This piece closes the crank side of a trolling reel's frame and houses its line counter. Coordinates are in mm from the spool's middle: x rearward, y up, z toward the crank. The frame ends at z 32, with a 57.7 bore inward from z 27.5; a channel under the bore, 26.4 wide with its floor at y −30.85, must be filled to z 22 to keep line out; the side cover seats at z 34.5, and its M2.5 screws pass at radius 33 (20°, 105°, 325°) and 37 (208°), with a 2.2 mm tapping screw at (−43.5, 31.5). The line guide's bar has a 4 × 1.2 mm head on the frame at (−33.8, 2.2), z 27.5, which this piece keeps in. Carry 13 × 4 bearings at (0, 0), z 26 to 30, which arrives on the spool shaft, and at (−7.9, −21.7), z 30.5 to 34.5, loaded with up to 400 N. Also carry 3 mm pins at (±14, 0), a 4 mm pin at (17.7, −17.2), and counter wheels, driven by a pinion on the spool shaft, at (−7.9, 14.8), (−23.1, 21.8) and (−28.5, 37.7). The counter's reset rocker swings 35° about the last of these, and its 4 mm peg, 11.5 mm out, passes through the housing's floor. Three 17.6 mm number drums on a 2 mm axle at (−25.3, 51.6), z 11 to 32, are read from above. Salt spray; 30,000 a year.

The counter's wheels must mesh with a pinion on the spool shaft, so I put the bearing seats, the wheels' posts and the drums' housing in one moulding. One tool then sets all their centres. Glass-filled nylon (PA6-GF30) resists salt and is stiff enough for the 400 N bearing.

The base is 2.5 mm thick and the counter's shell 1.8 mm. The shell opens toward the crank, so the finished counter drops in, and a slide in the mould forms the window. An open ring enters the frame's bore, and five small ribs on it centre it. They stand about 0.1 mm proud of the bore and are crushed as the plate goes in, because ribs level with the bore would leave play round a ring moulded 0.1 mm small. A 0.3 mm chamfer at their tips starts them. The 4 mm pin's boss also dips into the bore. It is 8 mm wide, which leaves 0.25 mm; at 8.4 mm it would clear the bore by only 0.05 mm, which moulding tolerance can use up.

The two bearing seats differ. The spool's is 13.04 mm, because the plate has to slide over a bearing already on the shaft. The crank's is 12.92 mm, a press fit. The pins press into 2.97 and 3.96 mm holes in raised bosses.

The part in FreeCAD (millimetres):

```python
"""Mechanism plate. Carries the drive and the clutch, and is the counter's shell."""

import math

import FreeCAD as App
import Part
from FreeCAD import Vector

O = Vector(0, 0, 0)
X = Vector(1, 0, 0)
Z = Vector(0, 0, 1)


def polar(r, angle, about=O):
    return about + Vector(r * math.cos(math.radians(angle)), r * math.sin(math.radians(angle)), 0)


def heading(a, b):
    return math.degrees(math.atan2(b.y - a.y, b.x - a.x))


def apex(a, ra, b, rb):
    """The point ra from a and rb from b, left of the line from a to b."""
    d = (b - a).Length
    return polar(ra, heading(a, b) + math.degrees(math.acos((ra**2 + d**2 - rb**2) / (2 * ra * d))), a)


WALL = 1.8
DRAFT = 1
PLAY = 0.2
RING_R, NOSE_R, NOSE_AT = 37, 29.5, 190
NOSE = polar(12, NOSE_AT)
FRAME_Z = 32
WEB_Z = 27.5
FRAME_BORE, CORE_DRAFT = 57.7, 0.6  # bored, 0.25 clear of the spool's rims
FLOOR_Y = -30.85
FLOOR_X = 13.2
SHROUD_Z = 22
RIGHT_SCREWS = [polar(33, 20), polar(33, 105), polar(37, 208), polar(33, 325)]
PLATE_Z = 34.5
DECK_Z = 45.5
LEAD_IN = 0.6
FLANGE_Z = 25
JOURNAL = 5
B695 = (5, 13, 4, 7.6)
MID_BEARING_Z = 26
MODULE = 0.7
PINION_N = 13
GEAR_N = 53
CRANK = polar(MODULE * (PINION_N + GEAR_N) / 2, 250)
CRANK_HUB_Z = 28.5
RATCHET_Z = 34.8
RATCHET_ROOT = 10
DOG_AT = 70
DOG_REACH, DOG_TAIL, DOG_SPRING = (22.5, 3), (0.8, -7), (2.5, 6.5)
DOG_PLANE = App.Placement(polar(RATCHET_ROOT, DOG_AT, CRANK), App.Rotation(Z, DOG_AT - 90))
DOG = DOG_PLANE.multVec(Vector(DOG_REACH[0], DOG_REACH[1], 0))
SPRING_SEAT = DOG_PLANE.multVec(
    Vector(DOG_REACH[0] + DOG_TAIL[0] - DOG_SPRING[1], DOG_REACH[1] + DOG_TAIL[1], 0)
)
LEVER = Vector(9, 23, 0)
SLIDE_Z = (37.4, 39.2)
YOKE_POSTS = [Vector(-14, 0, 0), Vector(14, 0, 0)]
YOKE_PIN_Z = 31
FINE = 0.5
WORM = polar(34.3, NOSE_AT)
BAR_Y = 8.2
BAR, BAR_HEAD = WORM + Vector(0, BAR_Y, 0), (4, 1.2)
POD, POD_D, POD_Z, FACET, FACET_AT, FACET_Z = Vector(-30, 49, 0), 37.6, 6, 14.9, 77, 32
POD_PLANE = App.Placement(POD, App.Rotation(Z, FACET_AT - 90))
LENS, LENS_AT = (9.6, 19, 1), (4.8, 22.3)
TONGUE_Z, TONGUE_ARC = 36.5, 60
STEP_N = (44, 23)
STEP_CD = FINE * sum(STEP_N) / 2
STEP_PITCH = 2.3
STEP_Z = [PLATE_Z + 0.3 + k * STEP_PITCH for k in range(3)]
DRUM, PIVOT_REACH = POD_PLANE.multVec(Vector(4, 3.6, 0)), 14.3
PIVOT = polar(-PIVOT_REACH, FACET_AT, DRUM)
STEP_1 = polar(STEP_CD, 118)
STEP_2 = apex(STEP_1, STEP_CD, PIVOT, STEP_CD)
DRUM_Z = 11.2
AXLE_D = 2
CHEEK_T = 1.2
RESET_SWING = 35
OVERTRAVEL = 2.5
PEG, PEG_D = polar(11.5, 23), 4
PIVOT_PIN_Z = 11.2
AXLE_Z = 6.9
EAR, DRAIN, POST_D = Vector(-43.5, 31.5, 0), polar(17.2, 270, CRANK), 3.2
DOG_PIN = (4, 16)
YOKE_PIN = (3, 30)
DOG_PIN_Z = DECK_Z - WALL - 0.4 - DOG_PIN[1]


def post(d, z0, z1, at=O, draft=0):
    """A round post from z0 to z1, narrowing by the draft."""
    if not draft:
        return Part.makeCylinder(d / 2, abs(z1 - z0), Vector(at.x, at.y, min(z0, z1)))
    end = d / 2 - abs(z1 - z0) * math.tan(math.radians(draft))
    (low, r_low), (high, r_high) = sorted([(z0, d / 2), (z1, end)])
    return Part.makeCone(r_low, r_high, high - low, Vector(at.x, at.y, low))


def socket(d, mouth, floor, at=O, lead=LEAD_IN):
    """A hole with a cone at its mouth, which finds the pin."""
    cone = post(d + 2 * lead, mouth, mouth + math.copysign(lead, floor - mouth), at, draft=45)
    return post(d, mouth, floor, at).fuse(cone)


def rim(shape, z):
    """The edges that lie at height z."""
    return [e for e in shape.Edges if all(abs(v.Z - z) < 1e-5 for v in e.Vertexes)]


def prism(wire, z0, z1):
    return Part.Face(wire).translated(Vector(0, 0, z0)).extrude(Vector(0, 0, z1 - z0))


def polygon(points, z0, z1):
    return prism(Part.makePolygon([*points, points[0]]), z0, z1)


def belt(a, ra, b, rb, z0, z1):
    """Two circles and their common tangents."""
    way, wrap = heading(a, b), math.degrees(math.acos((ra - rb) / (b - a).Length))
    back = [polar(ra, way + t, a) for t in (wrap, 180, -wrap)]
    front = [polar(rb, way + t, b) for t in (-wrap, 0, wrap)]
    outline = [
        Part.Arc(*back),
        Part.LineSegment(back[2], front[0]),
        Part.Arc(*front),
        Part.LineSegment(front[2], back[0]),
    ]
    return prism(Part.Wire([curve.toShape() for curve in outline]), z0, z1)


def egg(z0, z1, inset=0):
    return belt(O, RING_R - inset, NOSE, NOSE_R - inset, z0, z1)


def arc_slot(middle, start, end, width, about, z0, z1):
    """Follows a point as it swings about another."""
    r, at = middle.Length, heading(O, middle)
    a0, a1 = at + start, at + end
    mid = (a0 + a1) / 2
    outer, inner = r + width / 2, r - width / 2
    first, second = polar(outer, a0, about), polar(outer, a1, about)
    third, fourth = polar(inner, a1, about), polar(inner, a0, about)
    outline = [
        Part.Arc(first, polar(outer, mid, about), second),
        Part.Arc(second, polar(width / 2, a1 + 90, polar(r, a1, about)), third),
        Part.Arc(third, polar(inner, mid, about), fourth),
        Part.Arc(fourth, polar(width / 2, a0 - 90, polar(r, a0, about)), first),
    ]
    return prism(Part.Wire([curve.toShape() for curve in outline]), z0, z1)


def bridge(z0, z1, inset=0):
    """Round the gears between reel and counter."""
    r = FINE * (STEP_N[0] + 2) / 2 + 0.9 + WALL - inset
    return belt(STEP_2, r, PIVOT, r, z0, z1)


def gearbox(z0, z1, inset=0):
    return post(43.6 - 2 * inset, z0, z1, CRANK)


def pod_section(inset, z0, z1, edge=0):
    """A drafted round with one flat face; edge rounds the low end."""
    flat = FACET - inset
    end = flat - abs(z1 - z0) * math.tan(math.radians(CORE_DRAFT))
    corners = [(-30, z0), (flat, z0), (end, z1), (-30, z1), (-30, z0)]
    side = Part.Face(Part.makePolygon([Vector(x, -30, z) for x, z in corners])).extrude(Vector(0, 60, 0))
    pod = post(POD_D - 2 * inset, z0, z1, draft=CORE_DRAFT).common(side)
    if edge:
        pod = pod.makeFillet(edge, rim(pod, z1))
    return pod.rotated(O, Z, FACET_AT).translated(POD)


def tongue(z0, z1):
    """The sector in which the seam of the counter steps aside."""
    return polygon([POD, *[polar(30, FACET_AT + t * TONGUE_ARC / 2, POD) for t in (-1, 1)]], z0, z1)


def facet_plane():
    """On the counter's flat face, at the middle of the window."""
    sink = (FACET_Z - LENS_AT[1]) * math.tan(math.radians(CORE_DRAFT))
    middle = Vector(LENS_AT[0], FACET - sink, LENS_AT[1])
    return POD_PLANE.multiply(App.Placement(middle, App.Rotation(X, -90 - CORE_DRAFT)))


def lens(grow, z0, z1):
    width, height = LENS[0] + 2 * grow, LENS[1] + 2 * grow
    pane = Part.makeBox(width, height, z0 - z1, Vector(-width / 2, -height / 2, z1))
    corners = [e for e in pane.Edges if abs(e.tangentAt(e.FirstParameter).z) > 0.5]
    pane = pane.makeFillet(0.8, corners)
    pane.Placement = facet_plane()
    return pane


# centres the cover
LIP_Z = (PLATE_Z, PLATE_Z + 1.5)
lip = (
    egg(*LIP_Z, WALL + 0.06)
    .fuse(gearbox(*LIP_Z, WALL + 0.06))
    .cut(egg(*LIP_Z, 2 * WALL - 0.5))
    .cut(gearbox(*LIP_Z, 2 * WALL - 0.5))
    .cut(bridge(*LIP_Z, WALL))
)
for screw in RIGHT_SCREWS:
    lip = lip.cut(post(8, *LIP_Z, screw))

# an open ring with crush ribs centres the plate in the frame's bore
SPIGOT_Z = FLANGE_Z + 0.6
outer, inner = (FRAME_BORE - 0.4) / 2, (FRAME_BORE - 3.2) / 2
slant = (FRAME_Z - SPIGOT_Z) * math.tan(math.radians(0.5))
section = Part.makePolygon(
    [
        Vector(inner, 0, FRAME_Z),
        Vector(outer, 0, FRAME_Z),
        Vector(outer - slant, 0, SPIGOT_Z),
        Vector(inner + slant, 0, SPIGOT_Z),
        Vector(inner, 0, FRAME_Z),
    ]
)
spigot = Part.Face(section).revolve(O, Z, 360 + 215 - 330).rotated(O, Z, 330)
rib = post(1.4, FRAME_Z, SPIGOT_Z, polar(FRAME_BORE / 2 - 0.55, 180), draft=0.5)  # 0.1 proud of the bore
rib = rib.makeChamfer(0.3, rim(rib, SPIGOT_Z))  # the chamfer starts it in the bore
for angle in (30, 90, 150, 205, 335):
    spigot = spigot.fuse(rib.rotated(O, Z, angle - 180))

# fills the channel over the foot, so that no line gets behind the spool
half, front = FLOOR_X - 0.05, FLOOR_Y + 0.05
slant = (FRAME_Z - SHROUD_Z) * math.tan(math.radians(CORE_DRAFT))
shroud = (
    Part.makeWedge(
        -half, -FRAME_Z, front, front + slant, -half + slant,
        half, -SHROUD_Z, -20, -20 - slant, half - slant,
    )
    .rotated(O, X, -90)
    .cut(post(FRAME_BORE - 0.2, FRAME_Z, SHROUD_Z, draft=-0.5))
)

tab = (
    post(POD_D, PLATE_Z, TONGUE_Z, POD)
    .common(tongue(PLATE_Z, TONGUE_Z))
    .cut(post(POD_D - 2 * WALL, PLATE_Z, TONGUE_Z, POD))
)

plate = (
    egg(FRAME_Z, PLATE_Z)
    .fuse(gearbox(FRAME_Z, PLATE_Z))
    .fuse(bridge(FRAME_Z, PLATE_Z))
    .fuse(post(POD_D, FRAME_Z, PLATE_Z, POD))
    .fuse(post(6, FRAME_Z, PLATE_Z, EAR))
    .removeSplitter()
    .fuse(lip)
    .fuse(spigot)
    .fuse(shroud)
    .fuse(tab)
    .removeSplitter()
)

# counter
plate = (
    plate.fuse(pod_section(0, FACET_Z, POD_Z, 0.8))
    .cut(pod_section(WALL, PLATE_Z, POD_Z + WALL))
    .cut(lens(0.05, 1, -LENS[2]))
    .cut(lens(-0.7, 0, -WALL - 0.3))
    .cut(arc_slot(PEG, -1, RESET_SWING + OVERTRAVEL, PEG_D + PLAY, PIVOT, POD_Z, POD_Z + WALL))
    .removeSplitter()
)

# seats and posts
pivot_pin = post(AXLE_D, POD_Z + WALL, PIVOT_PIN_Z, PIVOT)
pivot_pin = pivot_pin.makeFillet(LEAD_IN, rim(pivot_pin, PIVOT_PIN_Z))
# the seam of the crank's hub lies inside the shroud
crank_hub = post(17, FRAME_Z, CRANK_HUB_Z, CRANK, draft=DRAFT).rotated(CRANK, Z, 270)
plate = (
    plate.fuse(post(4.2, POD_Z + WALL, DRUM_Z - CHEEK_T - 0.3, DRUM, draft=DRAFT))
    .cut(socket(AXLE_D + 0.1, DRUM_Z - CHEEK_T - 0.3, AXLE_Z, DRUM))
    .fuse(pivot_pin)
    .fuse(post(17.4, FRAME_Z, MID_BEARING_Z, draft=DRAFT))
    # lifts off over the bearing, the counter's pinion and the cross pin
    .cut(socket(B695[1] + 0.04, MID_BEARING_Z, MID_BEARING_Z + B695[2], lead=0.4))
    .cut(post(B695[1] + 0.4, PLATE_Z, MID_BEARING_Z + B695[2], draft=DRAFT))
    .fuse(crank_hub)
    .cut(post(B695[1] - 0.08, PLATE_Z, PLATE_Z - B695[2], CRANK))
    .cut(post(10, PLATE_Z - 1, PLATE_Z - B695[2] - 0.5, CRANK))
    .cut(post(JOURNAL + 0.4, CRANK_HUB_Z, PLATE_Z, CRANK))
    .removeSplitter()
)
for place in YOKE_POSTS:
    plate = (
        plate.fuse(post(6.5, PLATE_Z, SLIDE_Z[0] - 0.1, place))
        .fuse(post(6.5, FRAME_Z, YOKE_PIN_Z - 1.2, place))
        .cut(post(YOKE_PIN[0] - 0.03, SLIDE_Z[0], YOKE_PIN_Z, place))
    )
plate = plate.fuse(post(3, PLATE_Z, SLIDE_Z[0] - 0.1, Vector(LEVER.x, 10.5, 0))).fuse(
    post(BAR_HEAD[0], FRAME_Z, WEB_Z + BAR_HEAD[1] + 0.3, BAR)
)
for place, level in zip((STEP_1, STEP_2), STEP_Z):
    plate = plate.fuse(post(5.2, PLATE_Z, level - 0.1, place)).fuse(
        post(POST_D, PLATE_Z, level + 6, place, draft=0.5)
    )
# the dog pin's boss, 0.25 clear of the frame's bore
plate = plate.fuse(post(8, RATCHET_Z - 0.1, DOG_PIN_Z - 1, DOG, draft=0.5)).cut(
    post(DOG_PIN[0] - 0.04, RATCHET_Z, DOG_PIN_Z, DOG)
)

# the dog spring's channel
outside, inside = DOG_SPRING[0] + 2.3, DOG_SPRING[0] + 0.3
channel = Part.makeBox(5, outside, 2.6, Vector(-1.5, -outside / 2, 0)).cut(
    Part.makeBox(6, inside, 2.6, Vector(0, -inside / 2, 0))
)
channel = channel.rotated(O, Z, DOG_AT - 90).translated(SPRING_SEAT + Vector(0, 0, PLATE_Z))
plate = plate.fuse(channel)

for screw in RIGHT_SCREWS:
    plate = plate.cut(post(2.8, FRAME_Z, PLATE_Z, screw))
for place in (EAR, DRAIN):
    plate = plate.cut(post(2.4, FRAME_Z, PLATE_Z, place))

result = plate.removeSplitter()
Part.show(result)
```
